Closes the control box of a mobile robot at rear and top. x is from the box's middle, d forward from its rear edge, z up from its floor.

- Box sides: 437 mm apart inside, 280 mm high; their top edge slopes down at 45° from d = 188. Each has 4.5 mm screw holes at d = 88, z = 266 and at d = 14, z = 56.
- Chassis: behind the lower holes it has ears with M4 nuts, 434 mm over their outsides. Its sill, 40 mm high, closes the rear's foot from x = -111 to 189.
- A keyboard, 415 x 125 mm, lies on top; allow 100 N from hands.
- Two 20 mm square tray rails at x = ±208.5, tops at z = 254, run from the rear wall out through the front. They rest on the box at d = 225. A 40 N basket hangs at d = 367, so their rear ends push up with 25 N.
- Leads leave at the rear, z = 40, x from -97 to 115. They must stay plugged in when the cover comes off.
- Hands must reach sockets below a shelf at z = 138.
- A 60 mm fan, screws on a 50 mm square, blows out at the rear.
- 20 a year; dry.

One 1.5 mm 5052 sheet makes rear wall, top, slope and front lip with three cross bends. The bends at the top's edges also stiffen it under the user's hands.

The leads decide the rear wall. Its doorway is 302 mm wide, 132 mm high and open at the foot, so the cover comes off over them. The fan's lead is first unplugged through the doorway; then the cover is drawn back 25 mm, until its rear flanges are clear of the shelf, and lifted. Four M4 clinch nuts round it take a separate door. The fan sits beside the doorway, behind seven 40 x 4.5 mm slots.

M5 screws through the rear wall hold the rails' ends, which push up with 25 N. The lip lies on the rails at the front and is screwed down to them. Without the cover the tray tips forward, even empty, so basket and tray are taken off to the front before it.

Four side flanges, two at the top and two at the rear, lie inside the box's sides. The top ones have clinch nuts. The rear ones have plain holes, so that one screw passes side and cover into the chassis. The cover is powder coated, as are the sides and the chassis. It is 436 mm wide over the flanges: at 437 mm, the space between the sides, powder of some 0.1 mm a face, on cover and sides, would make it 0.4 mm too wide. The rear flanges are 1.7 mm thick with their powder, and can't enter the 1.5 mm between side and ear. So the chassis's designer is asked to narrow the ears from 434 to 432 mm over their outsides; the cover fits only with these. The gap is then 2.5 mm, or 2.3 mm between powdered faces, which leaves 0.3 mm on each side of a flange.

The part in FreeCAD (millimetres):

```python
"""Box cover. Rear wall, top, slope, and the lip that holds the tray's rails down. The doorway is open at its foot, so that the cover comes off over the leads.
Here y = -120 - d: the rear edge lies at y = -120, and the front is toward -y."""

import math
import FreeCAD as App
import Part
from FreeCAD import Vector

CLEAR = {2.5: 2.9, 3: 3.4, 4: 4.5, 5: 5.5, 6: 6.6, 8: 9}  # ISO 273 medium
CLINCH = {3: (4.2, 6.3, 1.5), 4: (5.4, 7.9, 2)}  # self-clinching nuts: hole, body, height
BOX_X = 220
BOX_T = 1.5
BOX_H = 280
BOX_REAR = -120
SLOPE_Y = -308
BOX_IN = BOX_X - BOX_T
COVER_X = BOX_IN - 0.5  # half the cover's width, with room for powder; the chassis's ears are to be 432 over their outsides
SIDE_SCREWS = {"cover": [(-208, 266)], "shelf": [(-305, 185), (-137, 185)], "chassis": [(-318, 56)], "rear": [(-134, 56)]}  # the rear ones pass through side and cover into the chassis
DOORWAY, DOOR_SILL, DOOR_HEAD, DOOR_LAP = (-112, 190), 40, 132, (18, 24)  # in the rear wall
DOOR_SCREWS = [(x + s * DOOR_LAP[0] / 2, z) for s, x in zip((-1, 1), DOORWAY) for z in (DOOR_SILL + 10, DOOR_HEAD + 16)]
FAN_AT = (-165, 92)
FAN_SCREWS = 50
TRAY_TOP = 254
LIP_SCREW_Y = -343
TRAY_RAIL_X = BOX_IN - 10
X, Y, Z = Vector(1, 0, 0), Vector(0, 1, 0), Vector(0, 0, 1)


def square_of(pitch, at=(0, 0)):
    return [(at[0] + i * pitch / 2, at[1] + j * pitch / 2) for i in (-1, 1) for j in (-1, 1)]


def above(z, spots):
    return [(Vector(x, y, z), Z) for x, y in spots]


def drill(d, depth, places):
    """Cylinders that go down from places on a face, each given as a point and the way out of the face."""
    return [Part.makeCylinder(d / 2, depth, point, way * -1) for point, way in places]


def plane_at(origin, x_dir, z_dir):
    return App.Placement(origin, App.Rotation(x_dir, z_dir.cross(x_dir), z_dir, "ZXY"))


def prism(face, z0, z1, plane):
    solid = face.translated(Z * z0).extrude(Z * (z1 - z0))
    return solid.transformed(plane.toMatrix())


def folded(points, t, r):
    """Section of a bent sheet that lies t thick to the left of a line of points, with inside radius r."""
    points = [Vector(u, v, 0) for u, v in points]
    ways = [(b - a).normalize() for a, b in zip(points, points[1:])]
    sides = []
    for gap in (0, t):
        at, edges = points[0] + Z.cross(ways[0]) * gap, []
        for corner, a, b in zip(points[1:], ways, ways[1:]):
            turn = math.atan2(a.cross(b).z, a.dot(b))
            radius = r + t if turn > 0 else -r
            centre = corner - a * abs(radius * math.tan(turn / 2)) + Z.cross(a) * radius
            arc = [centre - Z.cross(w) * (radius - gap) for w in (a, (a + b).normalize(), b)]
            edges += [Part.LineSegment(at, arc[0]).toShape(), Part.Arc(*arc).toShape()]
            at = arc[2]
        edges.append(Part.LineSegment(at, points[-1] + Z.cross(ways[-1]) * gap).toShape())
        sides.append(edges)
    start, end = [Part.LineSegment(p, p + Z.cross(w) * t).toShape() for p, w in ((points[0], ways[0]), (points[-1], ways[-1]))]
    return Part.Face(Part.Wire(sides[0] + [end] + sides[1][::-1] + [start]))


def flange(corner, out, leg, length, height, t):
    """A square flange with its reliefs: corner is the middle of its outer edge, out the way that the sheet runs there, leg the way that it folds."""
    plane = plane_at(corner, out, out.cross(leg))
    relief, root = 1.5 * t, 3 * t
    gap = Part.makeBox(root + 1, t + 1.1, length + 2 * relief, Vector(-root, -1, -length / 2 - relief))
    bend = prism(folded([(-root, 0), (0, 0), (0, height)], t, t), -length / 2, length / 2, plane)
    return gap.transformed(plane.toMatrix()), bend


def slot(x, z, length, width):
    """A slot along x through the rear wall."""
    r = width / 2
    h = length / 2 - r
    y = BOX_REAR - BOX_T
    a, b = Vector(x - h, y, z - r), Vector(x + h, y, z - r)
    c, d = Vector(x + h, y, z + r), Vector(x - h, y, z + r)
    wire = Part.Wire([
        Part.LineSegment(a, b).toShape(),
        Part.Arc(b, Vector(x + h + r, y, z), c).toShape(),
        Part.LineSegment(c, d).toShape(),
        Part.Arc(d, Vector(x - h - r, y, z), a).toShape(),
    ])
    return Part.Face(wire).extrude(Y * BOX_T)


def side_places(piece, x, sides=(-1, 1)):
    return [(Vector(s * x, y, z), X * s) for s in sides for y, z in SIDE_SCREWS[piece]]


def on_rear(spots):
    return [(Vector(x, BOX_REAR, z), Y) for x, z in spots]


TRAY_ENDS = [(s * TRAY_RAIL_X, TRAY_TOP - 10) for s in (-1, 1)]
LIP_SCREWS = [(s * TRAY_RAIL_X, LIP_SCREW_Y) for s in (-1, 1)]

lip = TRAY_TOP + BOX_T
section = folded([(BOX_REAR, 1), (BOX_REAR, BOX_H), (SLOPE_Y, BOX_H), (SLOPE_Y + lip - BOX_H, lip), (LIP_SCREW_Y - 8, lip)], BOX_T, BOX_T)
cover = prism(section, -COVER_X, COVER_X, plane_at(Vector(0, 0, 0), Y, X))

(top_y, _), (_, low_z) = SIDE_SCREWS["cover"] + SIDE_SCREWS["rear"]
for s in (-1, 1):
    for gap, bend in (
        flange(Vector(s * COVER_X, top_y, BOX_H), X * s, Z * -1, 96, 23, BOX_T),
        flange(Vector(s * COVER_X, BOX_REAR, low_z + 14), X * s, Y * -1, 100, 24, BOX_T),
    ):
        cover = cover.cut(gap).fuse(bend).removeSplitter()

cuts = drill(CLINCH[4][0], BOX_T, side_places("cover", COVER_X) + on_rear(DOOR_SCREWS))
cuts += drill(CLEAR[4], BOX_T, side_places("rear", COVER_X))
cuts += drill(CLEAR[5], BOX_T, on_rear(TRAY_ENDS) + above(lip, LIP_SCREWS))
cuts += drill(CLEAR[4], BOX_T, on_rear(square_of(FAN_SCREWS, FAN_AT)))

doorway = Part.makeBox(DOORWAY[1] - DOORWAY[0], BOX_T, DOOR_HEAD + 10, Vector(DOORWAY[0], BOX_REAR - BOX_T, -10))
cuts.append(doorway.makeFillet(6, [e for e in doorway.Edges if abs(e.Length - BOX_T) < 1e-6]))

# air outlet
cuts += [slot(FAN_AT[0], FAN_AT[1] + 7 * k, 40, 4.5) for k in range(-3, 4)]

result = cover.cut(cuts).removeSplitter()
Part.show(result)
```
